- Spacer and dust wall of an optical encoder; it also holds the lamp over the disc. Datums: encoder axis and the metal body's rear face.
- Body: 46 mm spigot, 1.8 mm high, inside a 50 mm ledge.
- Circuit board: 50 mm diameter, its underside at 11.5 mm. Three M2 screws on a 41 mm circle, at 0°, 120° and 240°, clamp it through to the body.
- Glass disc: 35 mm diameter, from 2.4 to 3.4 mm, turning at up to 3000 rpm.
- Lamp: a can of 4.7 mm diameter, 4.8 mm long, rim 5.4 × 0.5 mm; it shines down at radius 15, at 180°, its leads going up into the board.
- Pin header: 2 × 10.2 mm, upright at radius 19.8, at 180°.
- Sensor board: 1 mm thick on the body, radius 11 to 22.3, within 50° of 180°.
- 10,000 a year.

Spacing, sealing and lamp holding all refer to the same axis, so one moulding in PBT-GF30 does them, stiffened by its glass.

Three bosses, 11.5 mm high, stand on the body and set the board's height. The wall, about 2 mm thick, reaches 1.5 mm down over the spigot with 0.08 mm of play all round. It stops 0.3 mm above the ledge, so only the bosses carry the clamping.

A shelf 1.8 mm thick and 16.5 mm wide runs in from the wall to the lamp. Its socket is 5.5 mm deep and below the rim's step only 0.04 to 0.13 mm wider than the can, which keeps the beam square to the disc. The lamp's rim rests on a step 1.2 mm below the board. The socket's end stays 2.6 mm clear of the disc.

A slot of 4 × 11.8 mm lets the header through the shelf and leaves 2.4 mm of plastic on each side.

The part in OpenSCAD (millimetres):

```openscad
// Dust ring. Shuts the disc in, carries the main board, and holds the lamp over the track on -x.
//
// z = 0 is the wall's lower edge, 1.5 mm below the body's rear face; z runs up toward the board.

$fn = 96;

PLASTIC_DRAFT = 0.6;
BODY_AT = 4.5;
BODY_D = 50;
BODY_L = 12;
BODY_STEP_D = 46;
BODY_REAR = BODY_AT + BODY_L;
TINY_HOLE = 2.2;
BOARD_AT = 28;
BOARD_CIRCLE = 41;
TRACK_R = 15;
HEADER_R = 19.8;
HEADER_PINS = 8;
HEADER_PITCH = 1.27;
DUST_RING_AT = BODY_REAR - 1.5;
DUST_RING_H = BOARD_AT - DUST_RING_AT;
DUST_BOSS_D = 4.4;
SHELF_T = 1.8;
SHELF_W = 16.5;
LED_D = 4.7;
LED_RIM_D = 5.4;
LED_SUNK = 1.2;
LED_BOSS_D = 7.2;
LED_BOSS_L = 5.5;
eps = 0.01;

function lean(length, angle = PLASTIC_DRAFT) = length * tan(angle);

h = DUST_RING_H;
inner = BODY_STEP_D / 2 + 0.08;
slope = lean(h);

module rounded_rectangle(size, r) {
    offset(r) offset(delta = -r) square(size, center = true);
}

module shelf() {
    translate([0, 0, h - SHELF_T])
        linear_extrude(SHELF_T)
            difference() {
                translate([-(inner + TRACK_R - LED_BOSS_D / 2) / 2 - 0.2, 0])
                    rounded_rectangle([inner - TRACK_R + LED_BOSS_D / 2 + 0.4, SHELF_W], 1);
                translate([-HEADER_R - 0.9, 0])
                    rounded_rectangle([4, HEADER_PINS * HEADER_PITCH + 1.6], 0.6);
            }
}

module wall() {
    rotate_extrude($fn = 192)
        polygon([[inner, 0], [BODY_D / 2 - slope, 0], [BODY_D / 2, h], [inner - slope, h]]);
}

module board_boss() {
    length = BOARD_AT - BODY_REAR;
    translate([BOARD_CIRCLE / 2 + 0.8, 0, h - length])
        hull()
            for (x = [-0.8, 0.8])
                translate([x, 0, 0])
                    cylinder(h = length, r1 = DUST_BOSS_D / 2 - lean(length), r2 = DUST_BOSS_D / 2);
}

module board_hole() {
    translate([BOARD_CIRCLE / 2, 0, -eps])
        cylinder(h = h + 2 * eps, r1 = TINY_HOLE / 2, r2 = TINY_HOLE / 2 + slope);
}

module led_boss() {
    translate([-TRACK_R, 0, h - LED_BOSS_L])
        cylinder(h = LED_BOSS_L, r1 = LED_BOSS_D / 2 - 0.15, r2 = LED_BOSS_D / 2 - 0.05);
}

module led_hole() {
    translate([-TRACK_R, 0, h - LED_BOSS_L - eps])
        cylinder(h = LED_BOSS_L + 2 * eps, r1 = LED_D / 2 + 0.02, r2 = LED_D / 2 + 0.08);
    translate([-TRACK_R, 0, h - LED_SUNK])
        cylinder(h = LED_SUNK + eps, r = LED_RIM_D / 2 + 0.1);
}

difference() {
    union() {
        shelf();
        wall();
        for (angle = [0, 120, 240])
            rotate(angle) board_boss();
        led_boss();
    }
    for (angle = [0, 120, 240])
        rotate(angle) board_hole();
    led_hole();
}
```
